A trolley carries a slewing pipe arm under a beam, and its floor passes the arm's load from a welded box below to the trolley's two side plates above. From the slewing axis, the side plates' inner faces are at ±380.1 mm, the box's long walls are centred at ±260.5 mm, two ring frames stand on the floor at ±122 mm along the beam, each 25.4 mm thick, and removable end plates close the trolley at ±390 mm, with 13.5 mm holes at ±100 and ±300 mm across. The arm brings 125 kN·m of tilting and 52 kN of weight, reversing as it slews; it works offshore, and the yearly need is 12.

Take the floor alone, hinged at the side plates. Tilting gives 125 / 0.76 m = 164 kN at one side, and half the weight adds 26. On the 120 mm between box wall and side plate, 190 kN makes 22.8 kN·m. Over the floor's 780 mm length, 31.75 mm plate then bends at about 174 MPa; 25.4 mm plate would reach 272 MPa, too much for a load that reverses. The frames lower this further.

The plate is 760.2 x 780 mm, in S355, plasma-cut. A 490 x 195 mm window with 60 mm corners lies between the frames and inside the box walls, where little load passes, and saves 23 kg. Each end edge has four M12 threads, 25 mm deep, for the end plates. Everything else is welded on.

CAD program (CadQuery, mm):

```python
"""Trolley floor."""

import cadquery as cq

T19 = 19.05
T32 = 31.75
WAY_T19 = 18.6
SHIM = 1.9
FLANGE_W = 342.9
WEB_OUT = FLANGE_W / 2
STRIP_T = WAY_T19
STRIP_OUT = WEB_OUT + STRIP_T
ROLLER_D = 150
ROLLER_PLAY = 0.1
LUG_H = 94
GUIDE_X = STRIP_OUT + ROLLER_D / 2 + ROLLER_PLAY
TROLLEY_IN = GUIDE_X + LUG_H + T19 + SHIM
TROLLEY_L = 780
DECK_WINDOW = (490, 195, 60)
END_BOLTS = (-300, -100, 100, 300)

window_l, window_w, window_r = DECK_WINDOW
window = cq.Workplane("XY").box(window_l, window_w, T32).edges("|Z").fillet(window_r)

end_plate_holes = [(x, 0) for x in END_BOLTS]

floor = (
    cq.Workplane("XY")
    .box(2 * TROLLEY_IN, TROLLEY_L, T32)
    .cut(window)
    .faces(">Y")
    .workplane()
    .pushPoints(end_plate_holes)
    .hole(12, 25)
    .faces("<Y")
    .workplane()
    .pushPoints(end_plate_holes)
    .hole(12, 25)
)

result = floor
```
